A balance checks itself by laying a steel roller on its lever. This part lowers the roller and picks it up again. Origin: its pivot axis; x toward the roller, z up; mm.

- Pivot: 4 mm pin turning in two cheeks, inner faces at y ±18.8.
- Roller: axis at x 64, z 0 when parked. It rests on two necks, 20 across and 3.4 wide, at y ±17. Their grooves flare to 4.6 at the roller's surface, which is 25 across.
- Lowered, the roller stops at z −2. This part must then clear it by 0.5 or more.
- Cam: an eccentric 14 across with a throw of 1.25, axis at x 40, z −22, between y −7 and 2. It turns half a turn.
- A fixed wall beside the cam, x 28 to 52, reaches z −10.
- Lever arms stand at y ±25.8.
- Load at the roller: 3.4 N weight plus up to 7 N from a spring.
- The roller must return to the same place. 2,000 a year.

The roller has to find its place each time, so each of two walls has a 90° vee under a neck. The walls are about 2.8 mm thick where they touch, inside grooves of 3.4 mm, and so locate the roller sideways too.

The cam moves 2.5 mm at 40 mm from the pivot. At the roller, 64 mm out, that becomes 4 mm. The roller stops after 2 mm and the vees sink 2 mm further, which is 1.4 mm square to their flanks.

Sideways, grooves that flare to 4.6 mm miss the 0.5 mm. The roller may park with a groove against one wall, and once the vees have sunk clear, the flare opens only 1.4 x 0.6 / 2.5 = 0.3 mm there. Thinner walls wouldn't help, since the roller could still lie against one. So the roller's designer is asked to flare these two grooves to 5.8 mm at the surface and keep them 3.4 mm wide at the necks. That opens 1.4 x 1.2 / 2.5 = 0.67 mm, or 0.6 mm square to the flare, and takes less than 2 g off the roller. The lifter's own shape stays the same. Until the roller has these wider grooves the miss stands, and the lifter isn't to be made before then.

A floor 2.5 mm thick joins the walls, and a blade 3 mm wide hangs from it to ride on the cam. With 10.4 N at the roller the blade carries 10.4 x 64 / 40 = 17 N.

Vees, floor and blade come out of one simple mould in glass-filled nylon, which is stiff enough for these loads. The pin hole is drilled through both walls in one pass at 3.9 mm, so it grips the pin and the pin turns in the cheeks.

The model, in build123d:

```python
"""Lifter. It grips its pin, which turns in the bracket's cheeks.

Drawn in the balance's own axes: the pivot is at x 98, z 67 and the roller lies toward -x, so x and y run opposite to the brief's.
"""

from math import sqrt
from build123d import *

BASE_L = 354
SKIN = 2.5
CELL_W = 50
FULCRUM_Z = 65
WEIGHT_X = 34
WEIGHT_NECK = 20
WEIGHT_DROP = 2
LIFTER_X, LIFTER_PIVOT_Z, LIFTER_Z, LIFTER_NOSE_Z, LIFTER_Y, LIFTER_WALL = 98, 67, 61, 48, 17, 3
CAM_X = 58
CAM_Y = -2
CAM_Z = 45
CAM_D = 14
CAM_THROW = 1.25
LOBE_L = 9
UP = (0, 0, 1)
BACK = (0, 1, 0)
RIGHT = (1, 0, 0)
WEIGHT_Z = FULCRUM_Z + WEIGHT_DROP


def block(x, y, length, width, radius, z0, z1, draft, mode=Mode.ADD):
    with BuildSketch(Plane((x, y, z0), RIGHT, (0, 0, z1 - z0))) as outline:
        RectangleRounded(length, width, radius)
    extrude(outline.sketch, abs(z1 - z0), taper=draft, mode=mode)


def drill(points, way, d, depth):
    with Locations(*[seat(p, way) for p in points]):
        Cylinder(d / 2, depth, align=ON_END, mode=Mode.SUBTRACT)


def seat(point, way=UP):
    return Plane(point, z_dir=way).location


ON_END = (Align.CENTER, Align.CENTER, Align.MIN)
LIFTER_UNDERSIDE = [(WEIGHT_X - 13, LIFTER_NOSE_Z), (WEIGHT_X + 9, LIFTER_NOSE_Z), (CAM_X - 6, LIFTER_Z), (LIFTER_X + 6, LIFTER_Z)]


def lifter_moulding():
    """Two walls with a 90 degree vee for the weight's necks, a floor between them, and under it the blade that rides on the cam."""
    (x0, _), _, (x2, _), (x1, _) = LIFTER_UNDERSIDE
    width, top, apex = 2 * LIFTER_Y + LIFTER_WALL, LIFTER_PIVOT_Z + 6, WEIGHT_Z - WEIGHT_NECK / sqrt(2)
    with BuildPart() as lifter:
        with BuildSketch(Plane.XZ):
            Polygon(*LIFTER_UNDERSIDE, (x1, top), (WEIGHT_X + top - apex, top), (WEIGHT_X, apex), (WEIGHT_X - 9, apex + 9), (x0, apex + 9), align=None)
        extrude(amount=width, both=True)
        block((x0 + x1) / 2, 0, x1 - x0, width, 1, LIFTER_NOSE_Z, top, 1, Mode.INTERSECT)
        block(0, 0, BASE_L, width - 2 * LIFTER_WALL + 0.5, 1, top, LIFTER_NOSE_Z, 1, Mode.SUBTRACT)
        block((x2 + x1 - 1) / 2, 0, x1 - 1 - x2, width - LIFTER_WALL, 0.5, LIFTER_Z, LIFTER_Z + SKIN, 1)
        block(CAM_X + 0.5, CAM_Y + LOBE_L - 2.5, 11, LIFTER_WALL, 1, LIFTER_Z, CAM_Z + CAM_THROW + CAM_D / 2, 1)
    return lifter.part


with BuildPart() as lifter:
    add(lifter_moulding())
    drill([(LIFTER_X, -CELL_W, LIFTER_PIVOT_Z)], BACK, 3.9, 2 * CELL_W)

result = lifter.part
```
